Background: one cross shaft times the tray feeder of a planting machine. It turns at 12 rpm and drives two cams, a bevel gear and a chain. Positions in mm from the machine's centre, right positive; angles about the axis.
- Two bearing units, bore 15, each locked by a grub screw, stand at 210 to 228.5 on both sides.
- Every hub has a 15 mm bore and a 4 mm cross hole: driving gear at -247.5, 1.0°; cams at -174.7 and -141.7, 0°; bevel gear at 43, 6°; sprocket at 264.55, 0°.
- The sprocket has 15 teeth of 9.525 mm pitch, so a pitch radius of 22.9 mm, and its chain runs at 275.55. The balls of the right bearing unit stand at 217.
- The outermost hubs end at -252 and 278.2.
- The shaft is pushed in from the right through bearings and hubs that are already in place.
- A shear rivet in the driving gear limits the torque to 40 N m.
- Damp, dusty surroundings.

Because the shaft is threaded through bearings and hubs from one end, it cannot have shoulders. It is one plain diameter, 14.96 mm, so that it slides through the 15 mm bores. The cross pins do the locating. Zinc plating, 5 µm thick, protects it from the damp and brings it to 14.97 mm, which still slides.

At the 40 N m limit, torsion is 16 × 40,000 / (π × 14.96³) = 61 MPa. Each 4 mm hole raises that several times at its edge. If the feeder jams, the chain can take the whole 40 N m, and then it bends the shaft as well: it pulls with 40,000 / 22.9 = 1,750 N, 58.6 mm out from the balls of the right bearing. That is 102 N m, or 32 × 102,000 / (π × 14.96³) = 310 MPa, and with the torsion √(310² + 3 × 61²) = 328 MPa. Mild steel yields at 235 MPa and would bend; normalised C45, at 340 MPa, leaves only 4%. So I choose C45 quenched and tempered, which yields at 490 MPa.

The bar is turned to 532.6 mm, from -254 to 278.55, so the gear's hub is fully carried, and the sprocket's all but its last 0.65 mm, which lies over the end chamfer. Chamfers of 1 mm on the ends lead it through the bores.

The five holes are drilled in one clamping with an indexing head. Their angles set the timing: three in line, the gear's turned by 1.0° and the bevel's by 6°, so that the teeth mesh when the cams stand right.

The model, in build123d:

```python
"""Conveyor shaft. It lies along z: z = 0 is the machine's centre, and +z points to the right. Angles run from x, forward, toward y, up."""

import math
from build123d import *

def polar(p, r, angle):
    return (p[0] + r * math.cos(math.radians(angle)), p[1] + r * math.sin(math.radians(angle)))


def heading(p, q):
    return math.degrees(math.atan2(q[1] - p[1], q[0] - p[0]))


def meshing(a, a_turn, a_teeth, b, b_teeth):
    """The angle at which the gear at b stands in mesh with the gear at a."""
    line = heading(a, b)
    return (line + 180 + (180 + (line - a_turn) * a_teeth) / b_teeth) % (360 / b_teeth)


SHAFT, SHAFT_PLAY = 15, 0.04
HUB_PIN = 8
PIN = 4
SPROCKET_PIN = 11
CONVEYOR_Z = 484.5
CONVEYOR_IN = 17
NIP_TOP = 428
GEAR_FACE = 10
BEVEL_LARGE = 30
BEVEL_PINS = (29, 26)
FEED, FEED_M, FEED_SMALL, FEED_LARGE, FEED_GEAR_X = (534, NIP_TOP), 1.5, 17, 85, -232
CROSS = (FEED[0] + math.sqrt((FEED_M * (FEED_SMALL + FEED_LARGE) / 2) ** 2 - (CONVEYOR_Z - NIP_TOP) ** 2), CONVEYOR_Z)
FEED_TURN = heading(FEED, CROSS)
CROSS_TURN = meshing(FEED, FEED_TURN, FEED_SMALL, CROSS, FEED_LARGE)
ROW_BEVEL_TURN = 180 / BEVEL_LARGE
GEAR_PIN = GEAR_FACE + 5.5
FEEDER_CHAIN_X = 275.55
CAM_T = 8
SECTOR_X = -174.2
SECTOR_T = 6
STUD_L = 20
CAM_X = SECTOR_X - SECTOR_T - CAM_T - 2.5, SECTOR_X - SECTOR_T + STUD_L + 2.5  # outer faces of the two cams
CUT = Mode.SUBTRACT


def turned(*section, mode=Mode.ADD):
    """Revolves a section, given as (diameter, z), about z."""
    revolve(Face(Wire.make_polygon([(d / 2, 0, z) for d, z in section])), Axis.Z, mode=mode)


def sleeve(bore, d, low, high, c=0.5):
    inside = [(bore + 2 * c, high), (bore, high - c), (bore, low + c), (bore + 2 * c, low)] if bore and c else [(bore, high), (bore, low)]
    turned(*([(d - 2 * c, low), (d, low + c), (d, high - c), (d - 2 * c, high)] if c else [(d, low), (d, high)]), *inside)


def rod(d, start, end, mode=Mode.ADD):
    add(Solid.make_cylinder(d / 2, (Vector(end) - Vector(start)).length, Plane(start, z_dir=Vector(end) - Vector(start))), mode=mode)


def cross_hole(z, angle=0, d=PIN):
    rod(d, (*polar((0, 0), -60, angle), z), (*polar((0, 0), 60, angle), z), CUT)


def make_shaft(start, end, *pins):
    """A cross shaft from z = start to end, with cross holes at (z, angle)."""
    with BuildPart() as shaft:
        sleeve(0, SHAFT - SHAFT_PLAY, start, end, 1)
        for x, angle in pins:
            cross_hole(x, angle)
    return shaft.part


result = make_shaft(FEED_GEAR_X - 22, FEEDER_CHAIN_X + 3, (FEED_GEAR_X - GEAR_PIN, CROSS_TURN), *[(x + CAM_T + HUB_PIN, 0) for x in CAM_X], (CONVEYOR_IN + BEVEL_PINS[1], ROW_BEVEL_TURN), (FEEDER_CHAIN_X - SPROCKET_PIN, 0))
```
